Under a robot's forearm, power and air for the tool end in two sockets. This bracket holds them where a fitter can plug in.

Origin: midway between the fixing screws, on the mounting plate; x toward the fitter, z away from the plate.

- Two M8 threads in the plate at y = ±52.
- Electrical socket: M16 × 1.5 thread, 19 mm nut, at y = −16.
- Air fitting: M20 × 1.5 thread, 24 mm nut, at y = 16.
- Both face along x, with their centres 36 mm from the plate; panel up to 4 mm thick.
- The supply comes from a clamp 150 mm behind and needs a free way to the backs of the sockets.
- Pulling a stuck plug takes up to 200 N.
- Weld dust and oil mist.
- 500 a year.

The sockets face at right angles to the mounting plate, so the part is an angle. I laser cut it from 3 mm S235 and bend it once. That suits 500 a year and needs no welding.

The foot runs from 20 mm behind the screws to 34 mm ahead. The upright stands at its front edge, so the M8 heads and a key have room behind it. It is 62 mm high and 128 wide, and the back stays open for cable and hose.

A stuck plug pulls with 200 N about 33 mm above the foot. Over the full width the bend sees 200 × 33 / (128 × 3² / 6) = 34 MPa, so it needs no gusset.

The holes are 16.5 and 20.5 mm, 32 mm apart. The corners of the two nuts then pass each other with 7 mm, enough to turn one beside the other. The inside bend radius is 3 mm, equal to the sheet.

CAD program (CadQuery, mm):

```python
"""Tool bracket."""

import cadquery as cq

CLEARANCE = {3: 3.4, 4: 4.5, 5: 5.5, 6: 6.6, 8: 9, 10: 11, 12: 13.5, 16: 17.5, 20: 22, 24: 25}
CLAMP_SCREWS = 104
SHEET = 3

SOCKET_HOLES = {"data": 20.5, "probe": 16.5, "tool": 16.5, "air": 20.5}
TOOL_ANGLE = (20, 34, 62, 128)  # behind and ahead of its screws, height, width
TOOL_SOCKETS = {"tool": (-16, 36), "air": (16, 36)}

back, front, h, width = TOOL_ANGLE
bracket = (
    cq.Workplane("XZ")
    .moveTo(-back, 0)
    .lineTo(front - 2 * SHEET, 0)
    .tangentArcPoint((front, 2 * SHEET), relative=False)
    .lineTo(front, h)
    .lineTo(front - SHEET, h)
    .lineTo(front - SHEET, 2 * SHEET)
    .tangentArcPoint((front - 2 * SHEET, SHEET), relative=False)
    .lineTo(-back, SHEET)
    .close()
    .extrude(width / 2, both=True)
)

bracket = bracket.cut(
    cq.Workplane("XY")
    .pushPoints([(0, -CLAMP_SCREWS / 2), (0, CLAMP_SCREWS / 2)])
    .circle(CLEARANCE[8] / 2)
    .extrude(SHEET)
)

for name, place in TOOL_SOCKETS.items():
    bracket = bracket.cut(
        cq.Workplane("YZ", origin=(front, 0, 0))
        .center(*place)
        .circle(SOCKET_HOLES[name] / 2)
        .extrude(-SHEET)
    )

result = bracket
```
